- Shaft and pinion of a servo's second gear. Heights in mm from the top face of the lower bush.
- Bushes: bore 3.0, from −2 to 0 and from 4.1 to 6.1. Their inner faces take the thrust.
- Driving wheel, pressed on from below after the shaft is in its bush: from −3.7 to −2.3. Its hole is 2.4 square, with the corners closed to Ø2.96.
- Driven wheel at 9.4 centres: 37 teeth, module 0.4, 20°, profile shift −0.215, tip Ø15.45, thinned by 0.05, from 0.2 to 3.8.
- Reduction at least 4.1:1.
- 0.72 N·m at stall, about 400 N on the teeth; 800 rpm, greased.
- 3,000 a year.

At 4.1:1 against 37 teeth the pinion has nine. Their root circle is only 3.2 mm, so round a separate Ø2.4 shaft just 0.4 mm of metal would be left under teeth that bear 400 N. Teeth and shaft are therefore one piece. The journals are Ø2.98, just under the root, and the hob runs out over them freely.

The teeth have a +0.75 profile shift against undercut and a tip of Ø4.84. They are 3.95 mm long between bushes 4.1 mm apart, which gives 0.15 mm of end play.

The wheel has to pass over an end no thicker than the journal, so that end is a square, 2.36 mm across flats. At stall it sees 720 N·mm / (0.208 × 2.36³) = about 265 MPa of shear. Its corners are ground with the journals, so wheel and teeth share an axis.

In 16MnCr5 the core stays tough while teeth and journals are hard. It is turned, milled square, hobbed, case-hardened and ground.

CAD program (build123d, mm):

```python
"""Second pinion. Under its lower journal, the square takes the wheel."""

import math
from collections import namedtuple
from build123d import *

UPPER_SEAM = 28
LEAD_IN = 0.3
BUSH_POST_Z = 32.1
Bush = namedtuple("Bush", "bore d length")
PIN_BUSH = Bush(3, 4.5, 2)
JOURNAL_PLAY = 0.02
END_PLAY = 0.15
Gear = namedtuple("Gear", "module teeth shift tip thinning z width")
PRESSURE_ANGLE, TOOTH_CHAMFER = 20, 0.2
SECOND_WHEEL = Gear(0.3, 52, -0.97, 15.6, 0.02, 24.3, 1.4)
SECOND_PINION = Gear(0.4, 9, 0.75, 4.84, 0.01, UPPER_SEAM, BUSH_POST_Z - END_PLAY - UPPER_SEAM)
Stub = namedtuple("Stub", "d pilot length")
SQUARE = Stub(PIN_BUSH.bore - JOURNAL_PLAY, 2.4, SECOND_WHEEL.width)  # its corners are ground with the journal; the pilot is the hole's width
FLANK_PLAY = 0.02
BOTTOM = (Align.CENTER, Align.CENTER, Align.MIN)


def level(z, down=False):
    """A plane at that height. Holes are sunk into it from above, or from below if it looks down."""
    return Plane((0, 0, z), x_dir=(1, 0, 0), z_dir=(0, 0, -1 if down else 1))


def rounds(part, d):
    return part.edges().filter_by(GeomType.CIRCLE).filter_by(lambda e: abs(e.radius - d / 2) < 1e-4).sort_by(Axis.Z)


def root_d(gear):
    return gear.module * (gear.teeth - 2.5 + 2 * gear.shift)


def base_r(gear):
    return gear.module * gear.teeth / 2 * math.cos(math.radians(PRESSURE_ANGLE))


def on_flank(gear, r, side):
    """The point at that radius on one side of the tooth on +x. Under the base circle the flank is radial."""
    alpha, roll = math.radians(PRESSURE_ANGLE), math.acos(min(base_r(gear) / r, 1))
    half = (math.pi / 2 + 2 * gear.shift * math.tan(alpha) - gear.thinning / gear.module) / gear.teeth + math.tan(alpha) - alpha - math.tan(roll) + roll
    return Vector(r * math.cos(half), side * r * math.sin(half))


def gear_outline(gear):
    """Involute teeth, one of them on +x."""
    base, root_r, tip_r = base_r(gear), root_d(gear) / 2, gear.tip / 2
    with BuildSketch() as tooth:
        with BuildLine():
            for side in (-1, 1):
                Spline([on_flank(gear, base + (tip_r - base) * (k / 5) ** 2, side) for k in range(6)])
            ThreePointArc(on_flank(gear, tip_r, -1), (tip_r, 0), on_flank(gear, tip_r, 1))
            Polyline(*[on_flank(gear, r, side) for r, side in ((base, -1), (root_r - gear.module, -1), (root_r - gear.module, 1), (base, 1))])
        make_face()
    with BuildSketch() as sketch:
        Circle(root_r)
        with PolarLocations(0, gear.teeth):
            add(tooth.sketch)
    return sketch.sketch


def square_flats():
    with BuildSketch() as sketch:
        Rectangle(SQUARE.pilot - 2 * FLANK_PLAY, SQUARE.pilot - 2 * FLANK_PLAY)
    return sketch.sketch


def pinion_blank(pinion, stub=None):
    """Half section of a pinion's toothed length, from its lower face up, with both ends chamfered: radius, height."""
    r, c = pinion.tip / 2, TOOTH_CHAMFER
    lower_end = [(stub.d / 2 - c, 0), (stub.d / 2, c), (stub.d / 2, stub.length), (r, stub.length)] if stub else [(r - c, 0), (r, c)]
    return [*lower_end, (r, pinion.width - c), (r - c, pinion.width)]


def pinion_teeth(pinion, stub=None):
    with BuildPart() as part:
        with BuildSketch(Plane.XZ):
            Polygon((0, 0), *pinion_blank(pinion, stub), (0, pinion.width), align=None)
        revolve(axis=Axis.Z)
        extrude(gear_outline(pinion._replace(tip=pinion.tip + 0.02)), pinion.width, mode=Mode.INTERSECT)
    return part.part


end = SECOND_WHEEL.z - SECOND_PINION.z
with BuildPart() as pinion:
    with Locations((0, 0, end)):
        Cylinder(SQUARE.d / 2, SECOND_PINION.width + PIN_BUSH.length - end, align=BOTTOM)
    chamfer(rounds(pinion, SQUARE.d), LEAD_IN)
    with BuildSketch(level(end)):
        Circle(SQUARE.d)
        add(square_flats(), mode=Mode.SUBTRACT)
    extrude(amount=SQUARE.length, mode=Mode.SUBTRACT)
    add(pinion_teeth(SECOND_PINION))

result = pinion.part
```
